This is the last gear of a robot's forearm roll axis: 110 Nm rated, 180 Nm peak, in grease, 1,500 a year. Positions run forward along the axis from the elbow line.

- Pinion: module 1.25, 14 teeth, profile shift +0.3, centre distance 81.875 mm, toothed from 159 to 182.
- Crossed-roller bearing: inner ring 100 bore, 16 wide, rear face at 195. The forearm's hub enters it from the front as far back as 199. Eight M8 bolts on an 80 circle, put in from behind, draw gear, ring and hub together.
- A thin second gear, 104 bore, runs beside this one from 160 to 164.5. Six springs, 16 long on a 124 circle, turn the two against each other with 19 Nm to take up play. Three M4 shoulder screws on the same circle, put in from behind, keep the second gear on this one and let it turn a little.
- A steel pipe, 55 outside, is pressed in from behind as far as 182. A 50 mm cable way must stay open.

Teeth are not ground after hardening.

The centre distance and the pinion fix 2 × 81.875 / 1.25 − 14 = 117 teeth, with a shift of −0.3. At 110 Nm the teeth carry 110 / 0.0731 = 1.5 kN, and 2.5 kN at peak. That asks for hard flanks, so the gear is 16MnCr5, turned, hobbed and case-hardened.

Teeth left unground need room for distortion. They are hobbed 0.125 mm thin, and the sprung gear takes up the play.

The toothed rim is 17.5 wide. Behind it a ground spigot of 103.96 carries the second gear, with six pockets in the face for the springs. A 5 mm reamed hole takes a pin that lines up both gears for meshing.

In front, a 100 mm nose enters the bearing from a 112 shoulder and stops 0.2 short of the hub, so the bolts clamp the ring and not the two parts. The bolt heads are sunk 15 deep. The bore steps from 55 to 50 where the pipe ends.

The part in CadQuery (millimetres):

```python
"""J4 ring gear."""

import cadquery as cq
from math import acos, cos, degrees, pi, radians, sin, tan


def polar(radius, angle):
    return radius * cos(radians(angle)), radius * sin(radians(angle))


LEAD_IN = 0.5
SLIP = 0.04  # comes off a spigot's diameter
CLAMP_GAP = 0.2  # stays open under a presser, so that its screws load the bearing's ring
DRILL_POINT = 140
PITCH = {3: 0.5, 4: 0.7, 5: 0.8, 6: 1, 8: 1.25, 10: 1.5, 12: 1.75, 16: 2}
CLEAR = {3: 3.4, 4: 4.5, 5: 5.5, 6: 6.6, 8: 9, 10: 11, 12: 13.5, 16: 18}
COUNTERBORE = {3: 6.5, 4: 8, 5: 10, 6: 11, 8: 15, 10: 18, 12: 20, 16: 30}
J4_BEARING = (100, 140, 16)
BORE_SEAL = (55, 63, 5)
WAY = 50  # bore of J4 and J6
BACKLASH = 0.03  # of the module, off each tooth
QUENCH = 0.0006  # of the pitch diameter, off each tooth as well: room for 0.1% of growth and 0.07% out of round


class J4_GEARS:
    module = 1.25
    ring = 117
    shift = 0.3
    ring_face = (164.5, 182)


class SCISSOR:
    face = (160, J4_GEARS.ring_face[0])
    bore = 104
    circle = 124
    springs = 6
    fitted = 16
    pocket = (17, 9, 3.2)
    pin = 5


class J4_HUB:
    joint = 199
    bearing = 195
    pcd = 80
    bolts = 8
    bolt_seat = 175
    pipe = (128, 182)


def stepped_hole(d, length, core, deep):
    """A cutter for a tapped or reamed hole, upwards from z = 0, with its core drilled deeper."""
    point = core / 2 / tan(radians(DRILL_POINT / 2))
    return (
        cq.Workplane("XZ")
        .polyline([(0, 0), (d / 2, 0), (d / 2, length), (core / 2, length), (core / 2, deep), (0, deep + point)])
        .close()
        .revolve(360, (0, 0, 0), (0, 1, 0))
    )


def flank(module, teeth, shift, radius, thinner):
    """Half the angle that a 20 degree involute tooth takes up at a radius."""
    pressure = radians(20)
    there = acos(min(1, module * teeth / 2 * cos(pressure) / radius))
    return degrees((pi / 2 + 2 * shift * tan(pressure) - thinner) / teeth + tan(pressure) - pressure - tan(there) + there)


def tip_d(module, teeth, shift=0):
    return module * (teeth + 2 + 2 * shift)


def root_d(module, teeth, shift=0):
    return module * (teeth - 2.5 + 2 * shift)


def tooth_gap(module, teeth, shift, start, end):
    """The space between two spur teeth, on +x."""
    thinner = round(module * (BACKLASH + QUENCH * teeth), 3)
    root, top = root_d(module, teeth, shift) / 2, tip_d(module, teeth, shift) / 2 + 0.05
    radii = [root + (top - root) * f for f in (0, 0.1, 0.3, 0.6, 1)]
    left, right = (
        [polar(r, side * (180 / teeth - flank(module, teeth, shift, r, thinner / module))) for r in radii]
        for side in (1, -1)
    )
    return (
        cq.Workplane("XY", origin=(0, 0, start))
        .moveTo(*left[0])
        .spline(left[1:], includeCurrent=True)
        .lineTo(top + module, 0)
        .lineTo(*right[-1])
        .spline(right[-2::-1], includeCurrent=True)
        .close()
        .extrude(end - start)
    )


g, h, s = J4_GEARS, J4_HUB, SCISSOR
top, (rear, front), nose, spigot = tip_d(g.module, g.ring, -g.shift), g.ring_face, h.joint - CLAMP_GAP, s.bore - SLIP

# turned blank
piece = (
    cq.Workplane("XZ")
    .polyline([
        (BORE_SEAL[0] / 2, s.face[0] + LEAD_IN),
        (BORE_SEAL[0] / 2 + LEAD_IN, s.face[0]),
        (spigot / 2 - LEAD_IN, s.face[0]),
        (spigot / 2, s.face[0] + LEAD_IN),
        (spigot / 2, rear),
        (top / 2 - LEAD_IN, rear),
        (top / 2, rear + LEAD_IN),
        (top / 2, front),
        (112 / 2, front),
        (112 / 2, h.bearing),
        (J4_BEARING[0] / 2, h.bearing),
        (J4_BEARING[0] / 2, nose - LEAD_IN),
        (J4_BEARING[0] / 2 - LEAD_IN, nose),
        (WAY / 2 + LEAD_IN, nose),
        (WAY / 2, nose - LEAD_IN),
        (WAY / 2, h.pipe[1]),
        (BORE_SEAL[0] / 2, h.pipe[1]),
    ])
    .close()
    .revolve(360, (0, 0, 0), (0, 1, 0))
)

# J4 bolts
piece = (
    piece.faces("<Z")
    .workplane(origin=(0, 0, s.face[0]))
    .polarArray(h.pcd / 2, 22.5, 360, h.bolts)
    .cboreHole(CLEAR[8], COUNTERBORE[8], h.bolt_seat - s.face[0])
)

# In the face between the two J4 gears; each gear's pockets bear on one end of the springs.
long, wide, deep = s.pocket
spring_pocket = (
    cq.Workplane("XY")
    .box(wide, long, deep, centered=(True, True, False))
    .edges("|Z")
    .fillet(1.5)
    .translate((0, (long - s.fitted) / 2, rear))
    .val()
)
piece = piece.cut(
    cq.Workplane("XY")
    .polarArray(s.circle / 2, 0, 360, s.springs)
    .eachpoint(lambda place: spring_pocket.moved(place))
)

# scissor screws
screw_hole = stepped_hole(4, 7, 4 - PITCH[4], 7 + 2 * PITCH[4]).translate((0, 0, rear)).val()
piece = piece.cut(
    cq.Workplane("XY")
    .polarArray(s.circle / 2, 30, 360, 3)
    .eachpoint(lambda place: screw_hole.moved(place))
)

# a taper-nosed pin through both gears holds their teeth in line while the layshaft goes in
piece = piece.cut(stepped_hole(s.pin, 10, s.pin - 0.2, 11).translate((0, s.circle / 2, rear)))

# spur teeth, the first on +x
gap = tooth_gap(g.module, g.ring, -g.shift, rear, front).val()
piece = piece.cut(
    cq.Workplane("XY")
    .polarArray(0, 180 / g.ring, 360, g.ring)
    .eachpoint(lambda place: gap.moved(place))
)

result = piece
```
